Design the middle housing of a servo motor, which holds the stator, carries off its 150 W of heat and earths it. The core is 86 mm across and 100 mm long, starts 15 mm behind the housing's front face, and passes on 17 N m at peak. A flange enters the front with an 84 mm spigot, 3 mm long; a brake housing enters the rear, 119 mm back, with an 89 mm spigot, also 3 mm long. Both are held by M4 screws at x ±42, y ±23 from the axis. The motor's earth lead is screwed to the brake housing. Four M8 screws with 13 mm heads stand on a 115 mm circle at 45 degrees, against the front flange, and must be reached straight from behind. The air may reach 40 °C and the core runs some 80 K warmer than when cold. Yearly need: 300.

The section is the same from end to end, so an extruded profile of aluminium 6063-T6 is sawn to length and bored from the rear in one setting. Aluminium carries the heat well, and 300 pieces a year bear the cost of a simple die.

The core is shrunk into a bore of 85.9 mm. When everything warms by 80 K, aluminium outgrows steel by about 0.08 mm, so some of the 0.1 mm grip remains. The bore stays unpainted, since it must conduct both heat and earth current. So do both end faces: the earth current leaves through the rear one, to the brake housing and its earth lead.

The sides are 100 mm apart and slightly crowned, with room for the M4 threads. The corners are notched to a radius of 49 mm, which leaves the M8 heads 57.5 - 49 - 6.5 = 2 mm of air. The bores step up toward the rear, 84, 85.9 and 89 mm, so that tool and stator both enter from there.

CAD program (CadQuery, mm):

```python
"""Stator housing. z runs back along the motor's axis; the housing's front face lies on z = 136."""

from math import hypot
import cadquery as cq

LEAD_IN, EDGE = 0.5, 0.3  # chamfers: on seats, spigots and shaft ends; on other cut edges
STATOR_HOUSING_Z = 136
BRAKE_HOUSING_Z = 255
MOTOR_W, MOTOR_SIDE, MOTOR_CROWN, MOTOR_WAIST_R = 100, 62, 3.5, 49  # crowned sides, notched corners
MOTOR_NOTCH_R = 6.5
MOTOR_EDGE_R = 2
REGISTER_D, REAR_REGISTER_D, REGISTER_L = 84, 89, 3
TIE_X = 42
TIE_Y = 23
STATOR_D = 86
STACK_Z = 151
STATOR_SHRINK = 0.1  # the housing is shrunk on: 80 K of warming take 0.08 of this, and the bare seat cools and earths the core
PITCH = {3: 0.5, 4: 0.7, 5: 0.8, 6: 1, 8: 1.25, 10: 1.5}
TAP_DRILL = {3: 2.5, 4: 3.3, 5: 4.2, 6: 5, 8: 6.8, 10: 8.5}
THREAD_DEPTH = {"collar": 14, "clamp": 10, "shaft": 20, "tie": 12, "cover": 8, "earth": 8}


def corners(x, y):
    return [(x, y), (-x, y), (-x, -y), (x, -y)]


TIE_HOLES = corners(TIE_X, TIE_Y)


def turned(*points):
    """A round piece about z, its half section through (diameter, z)."""
    return cq.Workplane("XZ").polyline([(d / 2, z) for d, z in points]).close().revolve(360, (0, 0), (0, 1))


def drill_depth(size, depth):
    return depth + 2.5 * PITCH[size]


def tapped_hole(size, depth):
    """A blind thread down from z = 0, with the rest of its drilled hole."""
    core, end = TAP_DRILL[size], drill_depth(size, depth)
    return turned((0, 0), (0, -end - 0.3 * core), (core, -end), (core, -depth), (size, -depth), (size, 0))


def motor_body(z, length):
    """Four crowned sides between corners that are notched for the flange screws."""
    half, edge = MOTOR_SIDE / 2, MOTOR_W / 2 - MOTOR_CROWN
    plane = cq.Workplane("XY", origin=(0, 0, z))
    sides = (
        plane.moveTo(-half, -edge)
        .threePointArc((0, -MOTOR_W / 2), (half, -edge))
        .lineTo(half, edge)
        .threePointArc((0, MOTOR_W / 2), (-half, edge))
        .close()
        .extrude(length)
    )

    def upright_at(radius):
        return lambda e: abs(hypot(e.Center().x, e.Center().y) - radius) < 0.01

    return (
        sides.union(sides.rotate((0, 0, 0), (0, 0, 1), 90))
        .union(plane.circle(MOTOR_WAIST_R).extrude(length))
        .edges("|Z").filter(upright_at(MOTOR_WAIST_R)).fillet(MOTOR_NOTCH_R)
        .edges("|Z").filter(upright_at(hypot(half, edge))).fillet(MOTOR_EDGE_R)
    )


seat, floor = STATOR_D - STATOR_SHRINK, BRAKE_HOUSING_Z - REGISTER_L - EDGE
bore = turned(
    (0, STATOR_HOUSING_Z),
    (REGISTER_D, STATOR_HOUSING_Z),
    (REGISTER_D, STACK_Z),
    (seat, STACK_Z),
    (seat, floor - LEAD_IN),
    (seat + 2 * LEAD_IN, floor),
    (REAR_REGISTER_D, floor),
    (REAR_REGISTER_D, BRAKE_HOUSING_Z - EDGE),
    (REAR_REGISTER_D + 2 * EDGE, BRAKE_HOUSING_Z),
    (0, BRAKE_HOUSING_Z),
)
housing = motor_body(STATOR_HOUSING_Z, BRAKE_HOUSING_Z - STATOR_HOUSING_Z).cut(bore)

rear_hole = tapped_hole(4, THREAD_DEPTH["tie"])
front_hole = rear_hole.rotate((0, 0, 0), (1, 0, 0), 180)
for x, y in TIE_HOLES:
    housing = housing.cut(rear_hole.translate((x, y, BRAKE_HOUSING_Z)))
    housing = housing.cut(front_hole.translate((x, y, STATOR_HOUSING_Z)))

result = housing
```
